- Closes the top of a four-rotor camera craft, holds its four drives and lets the motors cool (about 5 W each). 40,000 a year.
- Datum: craft centre; x out along each arm (arms at 45° to the nose), z up from the joint plane.
- Lower half's rim, half width: 31 at x 52, 25.5 at 68, 17.5 at 113, 14.5 at 136, 21.5 at 176.8 (rotor axis), then a round end.
- It has slots 4.0 across, 4.4 along the arm, 1.2 deep, at (68, ±12.5), (136, ±8.6), (193.2, 0). Screws 2 × 8 come from below, heads at z −2.6.
- Each drive has three 4.0 mm cups, floors at z 2.5, at (180.3, ±16) and (147, 0), with the same screws, heads at z 1.
- A 26.9 mm wheel turns at z 13 to 17. Its 6 mm hub rises to the propeller at z 24.5.
- A driver must reach x 155.2 and 167.5 from above.
- Lift: 2.6 N per rotor.

The shell is a large, thin, curved cover with many bosses, so I mould it in ABS with a 1.3 mm wall. It rises to 29 mm in the middle, drops to 12 mm at the arm's neck and reaches 23 mm over the rotor axis, under the propeller hub.

Bosses hang from the roof and end in 3.8 mm spigots. In the lower half's slots these locate across each arm and float along it, so unlike shrinkage doesn't strain the joint. The drives' bosses press down on the cups, so lift goes straight into the shell. All bosses stay at least 0.5 mm clear of the wheel.

Everything draws along z. The vents are notches cut into the flanks from above, so blades of the mould form them without slides. Each pod has four windows, hooded inside so that only a 3.5 mm high gap opens into the pod. A 7.5 mm hole passes the wheel's hub, and two of 3.2 mm admit the driver.

The part in FreeCAD (millimetres):

```python
"""Upper shell."""

import math
import FreeCAD as App
import Part
from FreeCAD import Vector

SHAFT_SQUARE = 250
POD = SHAFT_SQUARE / math.sqrt(2)  # from the middle to a rotor's axis
ARMS = (-45, -135, 135, 45)
WALL = 1.3
THIN = 1.2  # wall of the hoods inside the windows
DRAFT = 1
SCREW_L = 8
PILOT_D = 1.6
BOSS_D = 4.2
SPIGOT_D, SPIGOT_H = 3.8, 1.2
SKIN = [  # spine x, rim x, rim y, crown z, keel z, fullness above, fullness below, lean at the rim
    (0, 39.5, 39.5, 29, -30, 0.56, 0.50, 0.14),
    (22, 52, 31, 28, -30, 0.55, 0.50, 0.14),
    (50, 68, 25.5, 23.5, -27.5, 0.55, 0.52, 0.12),
    (80, 88, 21.5, 18.5, -22.5, 0.56, 0.55, 0.10),
    (110, 113, 17.5, 14, -17, 0.58, 0.58, 0.08),
    (136, 136, 14.5, 12, -12, 0.60, 0.62, 0.08),
    (150, 150, 16.5, 16.5, -11.5, 0.62, 0.64, 0.12),
    (163, 163, 20, 22, -11.5, 0.72, 0.64, 0.16),
    (POD, POD, 21.5, 23, -11.5, 0.78, 0.64, 0.18),
]
CROWN_Z = SKIN[0][3]
OVER_Z = 35
WINDOW_ANGLES = (-114, -42, 42, 114)
WINDOW_W, WINDOW_BACK, WINDOW_SILL_Z, WINDOW_HOOD_Z = 13, 15.6, 8.5, 12
POD_VENTS = [(146.5, 10.4), (151, 10.6), (155.5, 11.4)]  # x, back of the slot
POD_VENT_W, POD_VENT_Z = 2.2, 4.5
ARM_VENTS = [(73.5, 20.3), (77, 19.5), (80.5, 18.7), (84, 17.9)]
ARM_VENT_W, ARM_VENT_Z = 1.7, 2.2
POD_HOLE_D = 3.2  # two on the pod's back let a driver reach the motor's screws
HUB_HOLE_D = 7.5
SHELL_SCREWS = [(68, -12.5), (68, 12.5), (136, -8.6), (136, 8.6), (POD + 16.4, 0)]
SHELL_PILOT_Z = (11, 11, 6.5, 6.5, 9)
EDGE_RIBS, RIB = [(94, 16.4), (124, 11.8)], 0.9  # x, inner edge
MODULE = 0.4
PINION_TEETH = 11
GEAR_TEETH = 66
MESH_EASE = 0.06  # on the centre distance, so that the holder's tolerance can't use up the backlash
MOTOR_X = -MODULE * (PINION_TEETH + GEAR_TEETH) / 2 - MESH_EASE
MOTOR_SCREW_X = 6.15
EAR_X = 3.5
EAR_Y = 16
TAIL_EAR_X = -29.8
EAR_Z = 1
EAR_T = 1.5
EARS = [(EAR_X, -EAR_Y), (EAR_X, EAR_Y), (TAIL_EAR_X, 0)]  # the motor hangs within their triangle
GEAR_Z = 13
X, Y, Z = Vector(1, 0, 0), Vector(0, 1, 0), Vector(0, 0, 1)
BOTH = (-1, 1)


def slope(degrees):
    return math.tan(math.radians(degrees))


def unit(v):
    return Vector(v).normalize()


def turn(shape, angle):
    return shape.rotated(Vector(0, 0, 0), Z, angle)


def pin(x, y, d, z0, z1):
    """A plain round hole or peg between two heights."""
    return Part.makeCylinder(d / 2, abs(z1 - z0), Vector(x, y, min(z0, z1)))


def post(x, y, d, root, tip, draft=DRAFT):
    """A boss or core pin, d across at its tip and wider towards its root."""
    high = abs(tip - root)
    return Part.makeCone(d / 2 + high * slope(draft), d / 2, high, Vector(x, y, root), Vector(0, 0, tip - root))


def pilot(x, y, mouth, end, draft=DRAFT):
    """The tapered hole for a tapping screw."""
    deep, r = abs(end - mouth), PILOT_D / 2 + 0.06
    return Part.makeCone(r, r - deep * slope(draft), deep, Vector(x, y, mouth), Vector(0, 0, end - mouth))


def spigot(x, y, z):
    """The end of a screw boss, which hangs from z and centres in the piece below."""
    r = SPIGOT_D / 2
    body = Part.makeCylinder(r, SPIGOT_H - 0.3, Vector(x, y, z + 0.3 - SPIGOT_H))
    return body.fuse(Part.makeCone(r - 0.3, r, 0.3, Vector(x, y, z - SPIGOT_H)))


def rectangle(x, y, z, w, l, r=0.0):
    """A level rectangle about (x, y), with round corners if r is given."""
    corners = ((1, 1), (-1, 1), (-1, -1), (1, -1))
    centres = [Vector(x + i * (w / 2 - r), y + j * (l / 2 - r), z) for i, j in corners]
    if not r:
        return Part.makePolygon(centres + centres[:1])
    arcs = [Part.makeCircle(r, c, Z, 90 * k, 90 * k + 90) for k, c in enumerate(centres)]
    sides = [Part.makeLine(a.Vertexes[-1].Point, b.Vertexes[0].Point) for a, b in zip(arcs, arcs[1:] + arcs[:1])]
    return Part.Wire([edge for pair in zip(arcs, sides) for edge in pair])


def pad(x, y, w, l, root, tip, draft=DRAFT, r=0.0):
    """A rib, pocket or slot, w by l at its tip and wider towards its root."""
    grow = abs(tip - root) * slope(draft)
    wires = [rectangle(x, y, z, w + 2 * more, l + 2 * more, r + more if r else 0)
             for z, more in ((root, grow), (tip, 0))]
    return Part.makeLoft(wires, True, True)


def notch(x, back, w, root, tip, side, reach=12):
    """A vent in a flank: the mould's blade stands at back from the middle and reaches outward."""
    return pad(x, side * (back + reach / 2), w, reach, root, tip)


def on_arms(features):
    return [turn(feature, angle) for angle in ARMS for feature in features]


def on_pod(features):
    return [feature.translated(Vector(POD, 0, 0)) for feature in features]


def tangents(points, steps, first, last):
    """Tangents of a fair curve through points, which starts and ends in the given directions."""
    chords = [(b - a) / h for a, b, h in zip(points, points[1:], steps)]
    inner = [(p * k + q * h) / (h + k) for p, q, h, k in zip(chords, chords[1:], steps, steps[1:])]
    return [first * chords[0].dot(first), *inner, last * chords[-1].dot(last)]


def bezier_face(rows):
    """A bicubic patch from four rows of four poles."""
    surface = Part.BezierSurface()
    surface.increase(3, 3)
    for i, row in enumerate(rows, 1):
        for j, pole in enumerate(row, 1):
            surface.setPole(i, j, pole)
    return surface.toShape()


def skin(side, wall=0.0):
    """The X above (1) or below (-1) the seam, or the room inside its wall: each flank is lofted through
    the rows of SKIN, from the waist, where it meets its neighbour smoothly, to the pod's round end."""
    steps = [math.hypot(b[1] - a[1], b[2] - a[2]) for a, b in zip(SKIN, SKIN[1:])]
    waist = unit(X - Y)
    spine = [Vector(row[0], 0, row[3 if side > 0 else 4]) for row in SKIN]
    rim = [Vector(row[1], row[2], 0) for row in SKIN]
    sections = []
    for row, top, edge, along, around in zip(SKIN, spine, rim, tangents(spine, steps, X, X), tangents(rim, steps, waist, X)):
        full, lean = row[5 if side > 0 else 6] + 0.005 * wall, row[7]
        top = top - unit(along).cross(Y) * (wall * side)
        edge = edge - Z.cross(unit(around)) * (wall * math.hypot(1, lean))
        out = Vector(edge.x - top.x, edge.y, 0)
        shoulder = top + (out + Z * (out.x * along.z / along.x)) * full
        cheek = edge + (Z * top.z - unit(out) * (abs(top.z) * lean)) * full
        sections.append([top, shoulder, cheek, edge])
    ways = list(zip(*(tangents(line, steps, waist if k else X, X) for k, line in enumerate(zip(*sections)))))
    ways[0] = (ways[0][0] * 0.3, *ways[0][1:])
    flank = [bezier_face([a, [p + t * (h / 3) for p, t in zip(a, leave)], [p - t * (h / 3) for p, t in zip(b, reach)], b])
             for a, b, leave, reach, h in zip(sections, sections[1:], ways, ways[1:], steps)]
    end = Part.BezierCurve()
    end.setPoles(sections[-1])
    dome = end.toShape().revolve(Vector(POD, 0, 0), Vector(0, 0, -1), 180)
    cover = on_arms([*flank, *(f.mirror(Vector(0, 0, 0), Y) for f in flank), dome])
    seam = [e for face in cover for e in face.Edges if all(abs(v.Z) < 1e-6 for v in e.Vertexes)]
    floor = Part.Face(Part.Wire(Part.sortEdges(seam)[0]))
    hull = Part.makeCompound([*cover, floor])
    hull.sewShape()
    return Part.makeSolid(hull.Shells[0])


def edge_ribs(side):
    """Short ribs that stiffen the rim of an arm."""
    return [pad(x, s * (y + 5), RIB, 10, side * 16, side * 0.3) for x, y in EDGE_RIBS for s in BOTH]


def upper_openings():
    windows = [turn(pad(WINDOW_BACK + 5, 0, 10, WINDOW_W, OVER_Z, WINDOW_SILL_Z, r=1), a) for a in WINDOW_ANGLES]
    pod_vents = [notch(x, back, POD_VENT_W, OVER_Z, POD_VENT_Z, s) for x, back in POD_VENTS for s in BOTH]
    arm_vents = [notch(x, back, ARM_VENT_W, CROWN_Z / 2, ARM_VENT_Z, s) for x, back in ARM_VENTS for s in BOTH]
    holes = [pin(MOTOR_X + s * MOTOR_SCREW_X, 0, POD_HOLE_D, OVER_Z, GEAR_Z) for s in BOTH]
    return on_arms([*on_pod([*windows, *holes, pin(0, 0, HUB_HOLE_D, OVER_Z, GEAR_Z)]), *pod_vents, *arm_vents])


def upper_room():
    shoulder = EAR_Z + EAR_T + SPIGOT_H
    hoods = [turn(pad(WINDOW_BACK + 5, 0, 10 + 2 * THIN, WINDOW_W + 2 * THIN, OVER_Z, WINDOW_HOOD_Z, r=1 + THIN), a) for a in WINDOW_ANGLES]
    bosses = [post(x, y, BOSS_D, OVER_Z, -SPIGOT_H) for x, y in SHELL_SCREWS]
    ear_bosses = [post(x, y, BOSS_D, OVER_Z, shoulder).fuse(spigot(x, y, shoulder)) for x, y in EARS]
    return skin(1, WALL).cut(on_arms([*on_pod(hoods + ear_bosses), *bosses, *edge_ribs(1)]))


def upper_spigots():
    return on_arms([spigot(x, y, 0) for x, y in SHELL_SCREWS])


def upper_pilots():
    ear_top = EAR_Z + EAR_T
    return on_arms([*(pilot(x, y, -SPIGOT_H - 0.2, z) for (x, y), z in zip(SHELL_SCREWS, SHELL_PILOT_Z)),
                    *(pilot(POD + x, y, ear_top - 0.2, EAR_Z + SCREW_L + 1) for x, y in EARS)])


shell = skin(1).cut(upper_room())
shell = shell.fuse(upper_spigots())
shell = shell.cut(upper_openings() + upper_pilots())

result = shell.removeSplitter()
Part.show(result)
```
